- The input winding of an isolating transformer fed at 480 V, 60 Hz. Input current is (1,725 + 90) / 480 = 3.8 A, all shift, in a hall at up to 40 °C.
- It is wound on an insulating tube, 53.6 × 103.6 mm outside with 2 mm corners and 74.5 mm long. The core's yokes lie against the tube's ends.
- The core's tongue inside the tube is 50 × 100 mm; keep the peak flux density between 1.1 and 1.4 T.
- A 70-turn secondary, wound over a full-length barrier, must give 120 V on open circuit.
- The core window leaves 23.2 mm outside the tube, of which barrier, secondary and outer wrap take 11.6 mm.
- Creepage: 8 mm to the core, 16 mm to the secondary, which itself ends 8 mm short of the barrier's ends.
- Current density: under 3.5 A/mm².
- 500 a year.

The secondary settles the turns: 70 × 480 / 120 = 280. With the tongue's 0.005 m² that gives 480 / (4.44 × 60 × 280 × 0.005) = 1.29 T, inside the range.

I use enamelled copper wire of 1.32 mm. Its section is 1.37 mm², so the current density is 3.8 / 1.37 = 2.8 A/mm².

The winding stops 8 mm short of each end of the tube. That gives the creepage to the core, and with the secondary's own margin 16 mm around the barrier's edge. It leaves 58.5 mm of length, enough for 40 turns a layer at 1.46 mm pitch, so 280 turns make seven layers.

Seven bare wires stack to 9.24 mm. The 10.5 mm build leaves 1.26 mm for enamel and the paper between layers, and 1.1 mm of the window stays free for bulging. The outer corners grow to a 12.5 mm radius as the layers follow the tube. Varnish then bonds the turns and helps carry their heat outward.

The model, in OpenSCAD:

```openscad
// Primary winding.

$fn = 96;

EI = 150;
STACK = 100;
LIMB = EI / 6;
BOBBIN_L = 74.5;
MARGIN = 8;
LAYERS = [0, 1.5, 10.5, 0.8, 10, 0.8];  // from the bore outward: tube, primary, barrier, secondary, wrap
n = 1;
eps = 0.01;

// distance from the bore to the outside of layer i
function build(i) = i == 0 ? LAYERS[0] : LAYERS[i] + build(i - 1);

module rectangle_rounded(width, height, r) {
    offset(r = r)
        square([width - 2 * r, height - 2 * r], center = true);
}

module outline(out) {
    rectangle_rounded(2 * (LIMB + out) + 0.6, STACK + 2 * out + 0.6, out + 0.5);
}

module ring() {
    height = BOBBIN_L - 2 * MARGIN;
    translate([0, 0, MARGIN])
        difference() {
            linear_extrude(height = height)
                outline(build(n + 1));
            translate([0, 0, -eps])
                linear_extrude(height = height + 2 * eps)
                    outline(build(n));
        }
}

ring();
```
